A floor-cleaning robot has sheet-steel side panels that hang from their top edge. The lower corner ahead of each rear wheel is free, and people lean on it or nudge it with a foot. We need something behind that corner to catch it.

- Datum: the outer face of the frame's side plate, 8 mm mild steel, upright and painted after assembly.
- The panel's inner face lies 76 mm outside that datum. Leave 1 mm of play, so that nothing rattles or rubs.
- The side plate offers a flat area 140 mm high at this place.
- Load: 100 N, straight inward.
- Splashed with water and detergent.
- 600 a year.

All this part does is fill a 76 mm gap less 1 mm, so a plain plate on edge is enough: 75 mm long, 40 mm high and 5 mm thick. It is laser cut from S235, which welds to the side plate and is painted with it. Standing upright, it takes the push along its length. Even 100 N at one corner, 20 mm off the middle, bends it by only 2 N m, or 1.5 MPa. Stress doesn't set the size. The 40 mm edge gives a good run of weld and a broad rest for the panel. The two outer corners are rounded to 6 mm, so that the panel doesn't meet a sharp point when it gives.

The model, in build123d:

```python
"""Panel stop."""

from build123d import *

HALF = 360  # half the width
PANEL = 2  # steel side panels
FRAME_HALF = 274
SIDE_T, SHEET = 8, 5
PANEL_STOP_H = 40
PANEL_PLAY = 1


def outline(points, plane=Plane.XY):
    """A face through corners (u, v) or (u, v, radius)."""
    with BuildSketch(plane) as sketch:
        Polygon(*[p[:2] for p in points], align=None)
        for u, v, radius in (p for p in points if len(p) > 2):
            fillet(sketch.vertices().sort_by_distance((u, v))[0], radius)
    return sketch.sketch


reach, half = HALF - PANEL - PANEL_PLAY - FRAME_HALF - SIDE_T, PANEL_STOP_H / 2
with BuildPart() as stop:
    extrude(outline([(0, -half), (reach, -half, 6), (reach, half, 6), (0, half)], Plane.YZ), amount=SHEET / 2, both=True)

result = stop.part
```
